At the right end of a mill's table, this part carries the feed motor and takes the feed screw's thrust, 900 N in a stall, either way. From the screw's axis, the table's top is 19 mm up and its end has a seat 20 mm wide, with its roof at 9.5 mm, open below. Under it the saddle has a bay, 28 mm wide and 10 mm deep from the axis, whose end stops the nose. M4 threads in the table's top stand 9.5 mm in from the end, ±12.5 mm from the axis. The motor has a 56.4 mm square flange, holes on a 47.14 mm square and a 38.1 mm pilot, and stands on 5 mm spacers. From its flange, in line: a coupling 16 x 20 mm from 10 mm on, its set screws at 13 and 27.5 mm; a locknut; two 6 x 14 x 5 mm thrust bearings, one from 38 mm, the other up to 52 mm, and between them a pressed-in bronze sleeve, 6 x 9 x 4 mm, that guides the screw; the screw's collar to 54.5 mm. An M5 x 0.5 switch stands 32 mm behind the axis and 8 mm below it. 2,000 a year.

The drive needs 55 mm from flange to collar, but what stands outside the table adds to the machine's width. So the body is only 20 mm thick, and a nose 30 mm long reaches into the table's seat. The nose is 19.9 mm wide and centres the screw.

It is milled from 6061: bores and faces must line up, and the nose's walls are thin. A 4 mm web separates the bearings' cups and takes thrust both ways. The nose is open toward the table, where the coupling needs room. Its U section carries a stall at about 900 / 84 = 11 MPa in pull. Because one side is open, the section's centroid lies 4.2 mm below the axis, and bending adds 900 x 4.2 x 12.4 / 2,090 = 22 MPa at the open edges. That makes 33 MPa, far below the 240 MPa at which 6061-T6 yields.

A tongue, 19 x 10 mm, lies on the table under two countersunk M4 screws. Pulled outward, it levers on its tip: 900 x 19 / 9.5 = 1,800 N, or 900 N a screw.

A raised ring, 38.15 mm inside, centres the motor across the spacers. The body reaches 38 mm back to leave metal round the switch. Two 4 mm holes admit the coupling's key. The one at 27.5 mm is in the nose, and the table covers it, so that screw is tightened before the nose goes in.

The model, in build123d:

```python
"""X block. Its origin is on the screw's axis, at the motor's flange; z runs toward the table, x to the back and y down."""

from math import radians, tan
from build123d import *

PITCH = {2: 0.4, 2.5: 0.45, 3: 0.5, 4: 0.7, 5: 0.8, 6: 1.0}  # ISO metric coarse
CLEAR = {2: 2.4, 3: 3.4, 4: 4.5, 5: 5.5}  # ISO 273 medium
SUNK_HEAD = 2.24  # ISO 10642: head across, in diameters
LEAD_IN = 0.3
DRILL_POINT = 118
RUN_OUT = 3  # pitches drilled past a blind thread
TABLE_W = 70
TABLE_H = 19
TONGUE_SCREW_Y = 12.5
TONGUE_SCREW_IN = 9.5
MOTOR_HOLES = 47.14
SPACER_L = 5
MOTOR_THREAD = 12
PILOT_SEAT_D, PILOT_RING_D, PILOT_RING_GAP = 38.15, 43, 0.2  # the raised ring centres the motor across the spacers
ROOM_W, ROOM_L, KEY_HOLE_D = 17, 23, 4
COUPLING_L = 20
COUPLING_AT = 10
COUPLING_SCREWS = (COUPLING_AT + 3, COUPLING_AT + COUPLING_L - 2.5)
THRUST_D = 14
THRUST_W = 5
THRUST_PLAY = 0.2
THRUST_AT = 38
THRUST_WEB = 4
SLEEVE_D = 9
WEB_AT = THRUST_AT + THRUST_W
COLLAR_AT = WEB_AT + THRUST_WEB + THRUST_W
COLLAR_L = 2.5
NOSE_W = 20
NOSE_R = 3
NOSE_WALL = 0.9
NOSE_PLAY = 0.1
NOSE_END = COLLAR_AT + COLLAR_L + 0.5
BLOCK_T, Y_BLOCK_T = 20, 40
X_BLOCK_BACK, X_BLOCK_DOWN, X_BLOCK_R, TONGUE_L, TONGUE_T, TONGUE_BACK = 38, 31, 3, 19, 10, 34
SWITCH_D = 5
SWITCH_THREAD = 8
SWITCH_AT = {"X": (32, 8), "Y": (-32, -6.5), "Z": (-32, 14.5)}
BLOCK_FACE = {"X": SPACER_L + BLOCK_T, "Y": SPACER_L + Y_BLOCK_T, "Z": SPACER_L + BLOCK_T}
MOTOR_SCREWS = [(x * MOTOR_HOLES / 2, y * MOTOR_HOLES / 2) for x in (-1, 1) for y in (-1, 1)]
DOWN = (0, 0, -1)
RIGHT = (1, 0, 0)
FRONT = (0, -1, 0)
ON_BASE = (Align.CENTER, Align.CENTER, Align.MIN)


def facing(normal, points):
    """Places on a face that looks along normal."""
    return [Location(Plane(point, z_dir=normal)) for point in points]


def turned(points):
    """The body that a half section (radius, height) sweeps about z."""
    return Solid.revolve(Face(Wire.make_polygon([(r, 0, z) for r, z in points])), 360, Axis.Z)


def drum(d, z0, z1, mode=Mode.ADD):
    """A cylinder about z."""
    with Locations((0, 0, min(z0, z1))):
        Cylinder(d / 2, abs(z1 - z0), align=ON_BASE, mode=mode)


def hole(d, depth, mouth=0, flat=False):
    """A drilled hole at each place, with a chamfer or countersink of that size at its mouth."""
    point = 0 if flat else d / 2 / tan(radians(DRILL_POINT / 2))
    rim = [(d / 2 + mouth, 0), (d / 2, -mouth)] if mouth else [(d / 2, 0)]
    add(turned([(0, 0), *rim, (d / 2, -depth), (0, -depth - point)]), mode=Mode.SUBTRACT)


def tapped(m, depth):
    """A blind thread at each place."""
    hole(m - PITCH[m], depth + RUN_OUT * PITCH[m])
    hole(m, depth, flat=True)


def countersunk(m, depth):
    """A clearance hole for an ISO 10642 screw at each place."""
    hole(CLEAR[m], depth, mouth=(SUNK_HEAD * m - CLEAR[m]) / 2, flat=True)


def coupling_room():
    """It opens the nose on the side that faces the table, and leaves a wall on the side that a finger could reach"""
    with BuildSketch() as room:
        with Locations((0, (ROOM_W - ROOM_L) / 2)):
            SlotOverall(ROOM_L, ROOM_W, rotation=90)
    return room.sketch


def drive_seats(axis):
    """The nose, the motor's seat, the coupling's room, the web between the thrust bearings' cups, and the reference switch's thread"""
    add_nose(axis)
    drum(PILOT_RING_D, PILOT_RING_GAP, SPACER_L)
    with Locations(*facing(DOWN, [(0, 0, PILOT_RING_GAP)])):
        hole(PILOT_SEAT_D, SPACER_L - PILOT_RING_GAP, LEAD_IN, flat=True)
    with Locations(*facing(DOWN, [(x, y, SPACER_L) for x, y in MOTOR_SCREWS])):
        tapped(4, MOTOR_THREAD)
    extrude(coupling_room(), THRUST_AT, mode=Mode.SUBTRACT)
    drum(THRUST_D + THRUST_PLAY, THRUST_AT, WEB_AT, Mode.SUBTRACT)
    with Locations((0, 0, NOSE_END)):
        hole(THRUST_D + THRUST_PLAY, NOSE_END - WEB_AT - THRUST_WEB, LEAD_IN, flat=True)
        hole(SLEEVE_D, NOSE_END - WEB_AT, flat=True)
    with Locations((*SWITCH_AT[axis], BLOCK_FACE[axis])):
        hole(SWITCH_D, BLOCK_FACE[axis], flat=True)
    with Locations(*facing(DOWN, [(*SWITCH_AT[axis], SPACER_L)])):
        hole(CLEAR[5], BLOCK_FACE[axis] - SPACER_L - SWITCH_THREAD)


def nose(play=0):
    """The outline of the bearing housing that reaches into the table's seat"""
    with BuildSketch() as sketch:
        with Locations((0, NOSE_WALL / 2)):
            RectangleRounded(NOSE_W - NOSE_PLAY + 2 * play, ROOM_W + NOSE_WALL + 2 * play, NOSE_R + play)
    return sketch.sketch


def add_nose(axis):
    with BuildPart(mode=Mode.PRIVATE) as boss:
        extrude(Pos(0, 0, BLOCK_FACE[axis]) * nose(), NOSE_END - BLOCK_FACE[axis])
        chamfer(boss.edges().group_by(Axis.Z)[-1], LEAD_IN)
    add(boss.part)


def x_block_sections():
    """The block's outline, and that of the tongue that lies on the table."""
    sections = []
    for back, down in ((X_BLOCK_BACK, X_BLOCK_DOWN), (TONGUE_BACK, -TABLE_H)):
        with BuildSketch() as sketch:
            with Locations((-TABLE_W / 2, -TABLE_H - TONGUE_T)):
                Rectangle(back + TABLE_W / 2, down + TABLE_H + TONGUE_T, align=Align.MIN)
            fillet(sketch.vertices().group_by(Axis.Y)[0].sort_by(Axis.X)[0], X_BLOCK_R)
        sections.append(sketch.sketch)
    return sections


top, face = -TABLE_H - TONGUE_T, BLOCK_FACE["X"]
body, tongue = x_block_sections()
with BuildPart() as block:
    extrude(Pos(0, 0, SPACER_L) * body, BLOCK_T)
    extrude(Pos(0, 0, face) * tongue, TONGUE_L)
    drive_seats("X")
    with Locations(*facing(FRONT, [(x, top, face + TONGUE_SCREW_IN) for x in (-TONGUE_SCREW_Y, TONGUE_SCREW_Y)])):
        countersunk(4, TONGUE_T)
    with Locations(*facing(RIGHT, [(X_BLOCK_BACK, 0, along) for along in COUPLING_SCREWS])):  # for the coupling's key
        hole(KEY_HOLE_D, X_BLOCK_BACK)

result = block.part
```
